A wheeled indoor robot has a lobed base shell, and this part closes the valley between two lobes, from 26 to 304 mm above the floor. Measured from the robot's vertical axis, the valley's middle lies 213 mm out at the bottom, 231 at a height of 100 and 180 at the top; at 22 degrees to each side the shell swells to 271 mm at a height of 100. Removable lobe ends begin 258.4 mm out along the diagonals, and equal panels adjoin above them. Inside, it carries two brackets centred on the valley, at heights of 33 to 49 and 270 to 286 mm, and a third near one edge at 159 to 225 mm; each has two 2.8 mm locating holes, and the first two have one of theirs lengthened. It meets shoes and furniture, and 80 are needed a year.

Eighty equal pieces a year justify a mould, so the panel is ABS, 3 mm thick and painted. It is about 365 mm wide and 278 mm high. Above the lobes' ends, side edges exactly on the diagonals would touch the next panels' edges, with nothing left for paint and moulding tolerance. Each of these edges is therefore set back by 0.2 mm, which gives a seam of 0.4 mm, as at the lobes' ends.

The shape is cut so that a two-part tool suffices. The panel stops where the lobes' ends begin, and all of its outer surface then faces the pull, which runs straight out from the valley. Upright screw bosses inside would lie across that pull and need slides. The panel therefore has none: the screws go into the separate brackets, which are bonded in.

Six short pins of 2.5 mm, two for each bracket, stand along the pull. They fit the 2.8 mm holes and place the brackets while the glue sets, so no gluing jig is needed. The edge gate sits under the valley, at the bottom, where it doesn't show.

The part in FreeCAD (millimetres):

```python
"""Base panel. The valley between two lobes, facing +x."""

import math

import FreeCAD as App
import Part
from FreeCAD import Vector

RIGHT = Vector(1, 0, 0)
FAR = 400  # longer than any cut
BASE_WALL = 3
SEAM = 0.4  # between neighbouring covers
BASE_ANGLES = (0, 12, 22, 30, 37, 45)  # from the middle of a valley to the tip of a lobe
BASE_ROWS = [  # height, then the radius at each of those angles
    (26, 213, 226, 259, 296, 309, 308), (60, 225, 237, 269, 302, 311, 308), (100, 231, 242, 271, 302, 311, 308), (146, 228, 238, 261, 287, 302, 305),
    (186, 219, 226, 240, 257, 269, 273), (230, 205, 208, 215, 222, 227, 229), (270, 191, 192, 194, 197, 199, 199), (304, 180, 180, 180, 180, 180, 180)]
NOSE_R = 258  # where a lobe's nose parts from the panels; the shell is in panels, which leave a straight mould
PANEL_PIN = 2.5
FOOT_PINS, TAB_PINS, TONGUE_PINS = [(221, s * 50, 41) for s in (-1, 1)], [(176, s * 50, 278) for s in (-1, 1)], [(183, 170, 202), (172, 160, 216)]  # their tips


def peg(start, way, d, long):
    return Part.makeCylinder(d / 2, long, Vector(*start), way)


def even(rows, count):
    """Rows at even steps, on curves that pass through the given ones and never overshoot them."""
    steps = [math.hypot(b[0] - a[0], max(abs(v - u) for u, v in zip(a[1:], b[1:]))) for a, b in zip(rows, rows[1:])]
    rates = [[(v - u) / h for u, v in zip(a, b)] for a, b, h in zip(rows, rows[1:], steps)]
    slopes = [rates[0], *([2 * p * q / (p + q) if p * q > 0 else 0 for p, q in zip(a, b)] for a, b in zip(rates, rates[1:])), rates[-1]]
    out = []
    for i in range(count):
        s, k = i * sum(steps) / (count - 1), 0
        while k < len(steps) - 1 and s > steps[k]:
            s, k = s - steps[k], k + 1
        t, h = s / steps[k], steps[k]
        out.append([(1 + 2 * t) * (1 - t) ** 2 * a + t * (1 - t) ** 2 * h * p + t * t * (3 - 2 * t) * b + t * t * (t - 1) * h * q for a, b, p, q in zip(rows[k], rows[k + 1], slopes[k], slopes[k + 1])])
    return out


def slope_at(rows, k, column):
    a, b = rows[max(k - 1, 0)], rows[min(k + 1, len(rows) - 1)]
    return (b[column] - a[column]) / (b[0] - a[0])


def ring_through(points):
    curve = Part.BSplineCurve()
    curve.interpolate(Points=points, PeriodicFlag=True, Parameters=[float(i) for i in range(len(points) + 1)])
    return Part.Wire([curve.toShape()])


def lobed(z, radii):
    quarter = [*zip(BASE_ANGLES, radii), *((90 - a, r) for a, r in zip(BASE_ANGLES[-2:0:-1], radii[-2:0:-1]))]
    turns = [(math.radians(180 + 90 * k + a), r) for k in range(4) for a, r in quarter]
    return ring_through([Vector(r * math.cos(a), r * math.sin(a), z) for a, r in turns])


def lobed_inside(radii, wall, rises):
    angles, both = (-BASE_ANGLES[1], *BASE_ANGLES, 90 - BASE_ANGLES[-2]), (radii[1], *radii, radii[-2])
    return [r - wall * math.hypot(1, rises[i], (both[i + 2] - both[i]) / (r * math.radians(angles[i + 2] - angles[i]))) for i, r in enumerate(radii)]


def base_body(wall=0):
    rows = even(BASE_ROWS, 16)
    past = [-bool(wall), *[0] * 14, bool(wall)]
    rings = [lobed(r[0] + past[k], lobed_inside(r[1:], wall, [slope_at(rows, k, i) for i in range(1, 7)])) for k, r in enumerate(rows)]
    return Part.makeLoft(rings, True, False, False, 8)  # solid, smooth, open, up to degree 8


PANEL_TIP = NOSE_R / math.sqrt(2)
PANEL_INSET = SEAM / math.sqrt(8)  # in x and y; it sets the edges along the diagonals back by half a seam


def panel_pins():
    """They lie along the mould's pull."""
    return [peg(tip, RIGHT, PANEL_PIN, 30) for tip in FOOT_PINS + TAB_PINS + TONGUE_PINS]


room = base_body(BASE_WALL).cut(panel_pins())

corners = [
    Vector(2 * PANEL_INSET, 0, 0),
    Vector(PANEL_TIP + PANEL_INSET, PANEL_INSET - PANEL_TIP, 0),
    Vector(2 * PANEL_TIP, 0, 0),
    Vector(PANEL_TIP + PANEL_INSET, PANEL_TIP - PANEL_INSET, 0),
]
outline = Part.Face(Part.makePolygon(corners + corners[:1]))
panel = base_body().common(outline.extrude(Vector(0, 0, FAR)))
panel = panel.cut(room)

result = panel
Part.show(result)
```
